Left half of the housing for one pole of a 100 A fuse switch; its partner closes it at z = 0. Datum: rotor axis; x forward, y up, z left. Pole pitch 35 mm.

- Rotor: 26.4 mm journal outside z 14; four lugs to radius 21.2 stop at 45° and −5°, with 5.2 J / 8 = 0.65 J per half.
- Terminals: 20 × 3 mm, out of both ends at x −10 to −7.
- Fuse supports: 3 mm legs, out of the front at |y| 34 to 37; M6 nuts at |y| 46.
- Arc plates: three of 1 mm, 3 mm apart, radius 22 to 32.5, at 67.5° and every 90°.
- M5 tie rods: x 6, |y| 44.
- Front cover: caught at x 30, |y| 62.
- Between poles: 2 mm barriers, 0.7 mm partitions.
- Cover interlock: a 3 mm slider runs through all poles at x 22.5 to 25.5, y −38.8 to −45.2, with a 2 mm rib behind it at x 20.5 to 22.5, y −38.8 to −42.2. It locks the cover's hook, which reaches back to x 18 at y −42.6 to −50.2, z 12.8 to 17.

Arc gas leaves at the ends. Live copper needs 14 mm to earthed steel: the tie rods, the mounting plate at x −37, and the case, which stands against the first pole's left side up to |y| 51. 80,000 a year.

This half has to trap loose copper and steel, carry a rotor and insulate. Injection-moulded PA6-GF30 V0 does all three in one piece, with 2.2 mm walls and 0.5° draft. The seam lies in the pole's middle, so every part is laid in from one side.

The rotor runs in a 26.7 mm bore, with 0.15 mm of play all round. Four combs, 2.6 mm high, hold the arc plates in 1.2 mm slots. The same combs stop the rotor's lugs, which spreads the blow over four places. Pointed posts keep the plates upright and find them as the pole is closed.

Collars stand 6 mm beyond the end walls and lengthen the path from the tongues to steel. At the rear a 6 mm lip laps the seam for the same reason. Spigots of 7.8 mm round the tie rods line up the halves and lengthen the path through the seam to the rods. Three notches in each end let the gas out. The notches in the rim lean 3°, because the mould's halves shut on each other there.

The part in FreeCAD (millimetres):

```python
"""Left shell."""

import FreeCAD as App
import Part
from FreeCAD import Vector
from math import cos, radians, sin, sqrt, tan

PITCH = 35
AXIS = 37  # rotor axis off the mounting plate
DRAFT, SHUT_OFF = 0.5, 3  # degrees on walls, and on edges where a mould's halves shut on each other
FOOT_T = 2.5
BACK, FACE, END, WALL = FOOT_T - AXIS, 35, 53, 2.2
SIDE = PITCH / 2
FLOOR = SIDE - WALL
EAR_X, EAR_Y = 26, 61.9
NOSE_X, NOSE_W, NOSE_H = 30, 5, 1.2  # catch for the cover
TIE_X, TIE_Y, TIE_HOLE, TIE_LAND, TIE_LEDGE = 6, 44, 5.4, 9, 3
VENTS = (14, 18, 22)
COLLAR_W, COLLAR_Y, COLLAR_Z = 4.5, 59, 16.3  # collars guide the tongues and keep them 14 from earthed steel
CU, CU_R, STRAP = 3, 3, 20
TONGUE_X = -10
PLANE = 7  # the upper contacts lie this far left, the lower ones as far right
WEB = PLANE - CU / 2 - CU_R
NECK = WEB - CU / 2
TERMINAL_BEND, SUPPORT_BEND, LEG_Y = (37.5, 47.5), (19.5, 32.5), 34
FUSE_X = 53
BLADE_T = 3.2
BOLT_Y = 46
PAD = FUSE_X - BLADE_T / 2
BOLT_HOLE = 6.6
NUT_AF = 10
NUT_H = 5.2
NUT_TOP = PAD - CU
BAR_R = 27.5
OPEN, THROW = 45, 50  # the bars stand so far off the knives in OFF; the rotors throw them a little past the knives' middles
CHUTES = [45 + OPEN / 2 + 90 * k for k in range(4)]
PLATES, PLATE_T, PLATE_IN, PLATE_OUT, CHUTE_W, COMB_H = (-3, 0, 3), 1, 22, 32.5, 10.6, 7.5
DRUM = 18
DISC_Z = 11.9
JOURNAL = 13.2
BEARING_R = JOURNAL + 2.4
DISC_R = 19.5
STOP_R = 21.2
HOOK_L, HOOK_T, HOOK_Y = 17, 4.4, (42.6, 50.2)
BARRIER_T = 2
BARRIER_FOOT = (-23, 13.4, 38)
PARTITION_T = 0.7
DOVETAIL = ((23, 30), (FACE, 24))
SLIDER_Z = 59.5
SLIDER_T = 3
SLIDER_Y = (38.8, 42.2, 45.2)
SLIDER_RIB = 2


def polar(r, angle, across=0):
    c, s = cos(radians(angle)), sin(radians(angle))
    return r * c - across * s, r * s + across * c


def turned(shape, angle):
    return shape.rotated(Vector(0, 0, 0), Vector(0, 0, 1), angle)


def span(x0, x1, y0, y1, start, end, angle=DRAFT):
    """A rectangle at height start, extruded up or down to end with draft, so that it narrows on the way."""
    x0, x1 = sorted((x0, x1))
    y0, y1 = sorted((y0, y1))
    wires = []
    for z, d in ((start, 0), (end, abs(end - start) * tan(radians(angle)))):
        a, b = Vector(x0 + d, y0 + d, z), Vector(x1 - d, y0 + d, z)
        c, e = Vector(x1 - d, y1 - d, z), Vector(x0 + d, y1 - d, z)
        wires.append(Part.makePolygon([a, b, c, e, a]))
    return Part.makeLoft(wires, True, True)


def disc(x, y, r, start, end, angle=DRAFT):
    """A circle at height start, extruded up or down to end with draft."""
    h = abs(end - start)
    return Part.makeCone(r, r - h * tan(radians(angle)), h, Vector(x, y, start), Vector(0, 0, 1 if end > start else -1))


def block(x0, x1, y0, y1, z0, z1):
    corner = Vector(min(x0, x1), min(y0, y1), min(z0, z1))
    return Part.makeBox(abs(x1 - x0), abs(y1 - y0), abs(z1 - z0), corner)


def prism(points, z0, z1):
    corners = [Vector(x, y, z0) for x, y in points]
    return Part.Face(Part.makePolygon(corners + corners[:1])).extrude(Vector(0, 0, z1 - z0))


def outline(corners, z):
    """A wire through corners (x, y), or (x, y, radius) where they are square and round."""
    arcs, ends = [], []
    for before, corner, after in zip(corners[-1:] + corners[:-1], corners, corners[1:] + corners[:1]):
        p = Vector(corner[0], corner[1], z)
        if len(corner) == 2:
            arcs.append(None)
            ends.append((p, p))
            continue
        r = corner[2]
        u = (Vector(before[0], before[1], z) - p).normalize()
        v = (Vector(after[0], after[1], z) - p).normalize()
        a, b = p + u * r, p + v * r
        arcs.append(Part.Arc(a, p + (u + v) * (r * (1 - sqrt(0.5))), b).toShape())
        ends.append((a, b))
    edges = []
    for arc, here, there in zip(arcs, ends, ends[1:] + ends[:1]):
        if arc:
            edges.append(arc)
        edges.append(Part.LineSegment(here[1], there[0]).toShape())
    return Part.Wire(edges)


def rotor_disc(angle, gap, z0, z1):
    """The room round a rotor's disc with its four stop lugs."""
    flank = [polar(r, -OPEN / 2, CHUTE_W / 2 + 0.05) for r in (DRUM, PLATE_OUT)]
    lug = prism(flank + [(x, -y) for x, y in reversed(flank)], z0, z1)
    lug = lug.common(Part.makeCylinder(STOP_R + gap, z1 - z0, Vector(0, 0, z0)))
    plate = Part.makeCylinder(DISC_R + gap, z1 - z0, Vector(0, 0, z0))
    return plate.fuse([turned(lug, angle + 90 * k) for k in range(4)])


def shell_body():
    wires = []
    for z in (0, SIDE):
        d = z * tan(radians(DRAFT))
        half = [
            (BACK + d, END - d, 2 - d),
            (EAR_X + d, END - d, WALL / 2 + d),
            (EAR_X + d, EAR_Y - d, 1 - d),
            (FACE - d, EAR_Y - d),
        ]
        wires.append(outline(half + [(c[0], -c[1], *c[2:]) for c in reversed(half)], z))
    body = Part.makeLoft(wires, True, True)
    # towers under the fuse supports
    tower_h = 8.2
    body = body.fuse([span(FACE - 1, NUT_TOP, s * (BOLT_Y - 6.8), s * (BOLT_Y + 7.4), 0, tower_h) for s in (1, -1)])
    body = body.removeSplitter()
    roots = [
        e for e in body.Edges
        if FACE - 1 < e.CenterOfMass.x < FACE and 1 < e.CenterOfMass.z < tower_h + 0.1
    ]
    body = body.makeFillet(WALL / 2, roots)
    collars = [
        span(TONGUE_X - COLLAR_W, TONGUE_X + CU + COLLAR_W, s * (END - 1), s * COLLAR_Y, 0, COLLAR_Z)
        for s in (1, -1)
    ]
    return body.fuse(collars).removeSplitter()


def shell_room():
    rooms = [span(BACK + WALL, FACE - WALL, WALL - END, END - WALL, 0, FLOOR)]
    for s in (1, -1):
        rooms.append(span(EAR_X + WALL, FACE - WALL, s * END, s * (EAR_Y - WALL), 0, FLOOR))
        rooms.append(span(TONGUE_X - COLLAR_W + WALL, TONGUE_X + CU + COLLAR_W - WALL,
                          s * END, s * (COLLAR_Y - WALL), 0, COLLAR_Z - WALL))
        # the towers are hollow under the nuts
        rooms.append(span(FACE, NUT_TOP - NUT_H - 2.2,
                          s * (BOLT_Y - NUT_AF / 2 - 0.15), s * (BOLT_Y + NUT_AF / 2 + 0.15), 0, 6))
    return [room.makeFillet(WALL / 2, [e for e in room.Edges if e.CenterOfMass.z > 1]) for room in rooms]


def shell_notches():
    """Ways out through the rim. They narrow toward their floors, where they hold the copper by its edges"""
    notches = []
    for s in (1, -1):
        # tongue
        notches.append(span(TONGUE_X - 0.06, TONGUE_X + CU + 0.06,
                            s * (COLLAR_Y - WALL - 1.3), s * COLLAR_Y, STRAP / 2 + 0.15, 0, -SHUT_OFF))
        # arc gas
        for x in VENTS:
            notches.append(span(x - 0.75, x + 0.75, s * (END - WALL - 0.2), s * END, 8, 0, -SHUT_OFF))
        # captive nut
        notches.append(span(NUT_TOP - NUT_H - 0.1, NUT_TOP,
                            s * (BOLT_Y - NUT_AF / 2), s * (BOLT_Y + NUT_AF / 2), 6, 0, -SHUT_OFF))
        # neck of the fuse support
        notches.append(span(FACE - WALL - 0.2, FACE, s * (LEG_Y - 0.06), s * (LEG_Y + CU + 0.06),
                            NECK + 0.7 if s > 0 else STRAP / 2 + 0.15, 0, -SHUT_OFF))
    return notches


shell = shell_body().cut(shell_room())

# terminal seats, tie bosses, and walls behind the fuse supports
seats = []
for s in (1, -1):
    x0, x1 = TONGUE_X - 2.2, TONGUE_X + CU + 2.2
    y0, y1 = s * (TERMINAL_BEND[0] - 2.2), s * (END - 1)
    seats.append(span(x0, TONGUE_X, y0, y1, FLOOR, 0))
    seats.append(span(TONGUE_X + CU, x1, y0, y1, FLOOR, 0))
    seats.append(span(x0, x1, y0, s * TERMINAL_BEND[0], FLOOR, 0))
    seats.append(disc(TIE_X, s * TIE_Y, 5.3, FLOOR, 0))
    seats.append(span(TIE_X - 0.9, TIE_X + 0.9, s * TIE_Y, s * (END - 1), FLOOR, 0))
    seats.append(span(SUPPORT_BEND[0] - 5, FACE - 1, s * (LEG_Y + CU), s * (SLIDER_Y[0] - 0.2), FLOOR, 0))
shell = shell.fuse(seats).removeSplitter()

# ribs under one terminal's edge and the other's knife keep both from rocking
shell = shell.fuse([
    span(TONGUE_X - 1, TONGUE_X + CU + 1, -TERMINAL_BEND[0] - 1.6, -TERMINAL_BEND[0] - 4, FLOOR, STRAP / 2 + 0.1),
    span(-25, -23.2, 26, TERMINAL_BEND[0] + 3, FLOOR, PLANE + CU / 2 + 0.1),
]).removeSplitter()

# combs for the arc plates; a flank of each stops the rotor in OFF, a notch in ON
comb = block(10, PLATE_OUT + 1.8, -CHUTE_W / 2, CHUTE_W / 2, FLOOR - 2.6, FLOOR)
comb = comb.cut([
    block(PLATE_IN - 0.15, PLATE_OUT + 0.15, y - PLATE_T / 2 - 0.1, y + PLATE_T / 2 + 0.1, FLOOR - 2.6, FLOOR)
    for y in PLATES
])
rotor = rotor_disc(OPEN - THROW - 0.15, 0.3, FLOOR - 2.6, FLOOR)
shell = shell.fuse([turned(comb, angle).cut(rotor) for angle in CHUTES]).removeSplitter()

# pointed posts keep the plates upright, and find them as the pole is closed
for start, end, draft, less in ((FLOOR, FLOOR - COMB_H, DRAFT, 0), (FLOOR - COMB_H, FLOOR - COMB_H - 1.5, 22, 0.13)):
    x, w, t = BAR_R + 2.9, 2.3 - less, PLATES[2] - PLATE_T - 0.2 - less
    posts = []
    for angle in CHUTES:
        for k in range(4):
            y = (k - 1.5) * PLATES[2]
            posts.append(turned(span(x - w / 2, x + w / 2, y - t / 2, y + t / 2, start, end, draft), angle))
    shell = shell.fuse(posts).removeSplitter()

# rotor bearing
shell = shell.fuse(Part.makeCylinder(BEARING_R, FLOOR - DISC_Z - 2.2, Vector(0, 0, DISC_Z + 2.2))).removeSplitter()
shell = shell.cut(disc(0, 0, JOURNAL + 0.15, DISC_Z + 2.2, SIDE))

shell = shell.cut(block(TONGUE_X - 3, TONGUE_X + 1, TERMINAL_BEND[0] - 0.15, TERMINAL_BEND[1] + 0.15,
                        0, PLANE + CU / 2 + 0.15))
shell = shell.cut(shell_notches())
for s in (1, -1):
    # the tongue's way into the collar, and room for the fuse screw
    shell = shell.cut(span(TONGUE_X - 0.15, TONGUE_X + CU + 0.15, s * (END - WALL - 0.2), s * (END + 1),
                           0, STRAP / 2 + 0.15))
    shell = shell.cut(span(FACE + 2, NUT_TOP, s * (BOLT_Y - BOLT_HOLE / 2), s * (BOLT_Y + BOLT_HOLE / 2),
                           0, BOLT_HOLE / 2))
    # catch for the cover's tab
    nose = [
        (NOSE_X, s * (EAR_Y - 1)),
        (NOSE_X, s * (EAR_Y + NOSE_H)),
        (NOSE_X + 0.6, s * (EAR_Y + NOSE_H)),
        (NOSE_X + 3, s * (EAR_Y - 0.1)),
    ]
    shell = shell.fuse(prism(nose, 0, NOSE_W / 2)).removeSplitter()

# spigots and a lip, sunk in the right half, make the seam a labyrinth
shell = shell.fuse([disc(TIE_X, s * TIE_Y, 3.9, 0, -4) for s in (1, -1)]).removeSplitter()
shell = shell.fuse(span(BACK + WALL - 1, BACK + WALL, -48, 48, 0, -6)).removeSplitter()

# half a groove for each barrier
z = SIDE - BARRIER_T / 2 - 0.05
for s in (1, -1):
    groove = block(BARRIER_FOOT[0] - 0.1, BARRIER_FOOT[1] + 1, s * (BARRIER_FOOT[2] - 0.2), s * (END + 1), z, SIDE)
    groove = groove.cut(Part.makeCylinder(TIE_LAND / 2, SIDE - z, Vector(TIE_X, s * TIE_Y, z)))
    groove = groove.cut(block(TIE_X, TIE_X + TIE_LAND / 2, s * TIE_Y, s * (TIE_Y - TIE_LEDGE), z, SIDE))
    shell = shell.cut(groove)

# half a dovetail for the partition
(x0, y0), (x1, y1) = DOVETAIL
dovetail = [(x0 - 0.1, -y0 - 0.15), (x1, -y1 - 0.1), (x1, y1 + 0.1), (x0 - 0.1, y0 + 0.15)]
shell = shell.cut(prism(dovetail, SIDE - PARTITION_T / 2 - 0.05, SIDE))

# way for the cover's hook
shell = shell.cut(block(FACE - HOOK_L - 0.5, FACE + 1, 0.5 - HOOK_Y[0], -0.5 - HOOK_Y[1], SIDE, SIDE - HOOK_T - 0.4))

# way for the interlock slider, with a ledge that its rib rides on
x, (top, spine, low) = SLIDER_Z - AXIS, SLIDER_Y
shell = shell.cut([
    block(x - SLIDER_RIB - 0.2, x + SLIDER_T + 0.2, -(top - 0.2), -(spine + 0.2), FLOOR, SIDE),
    block(x - 0.4, x + SLIDER_T + 0.2, -spine, -(low + 0.7), FLOOR, SIDE),
])

shell = shell.cut([disc(TIE_X, s * TIE_Y, TIE_HOLE / 2 + 0.2, -4, SIDE, 0.7) for s in (1, -1)])

result = shell.removeSplitter()
Part.show(result)
```
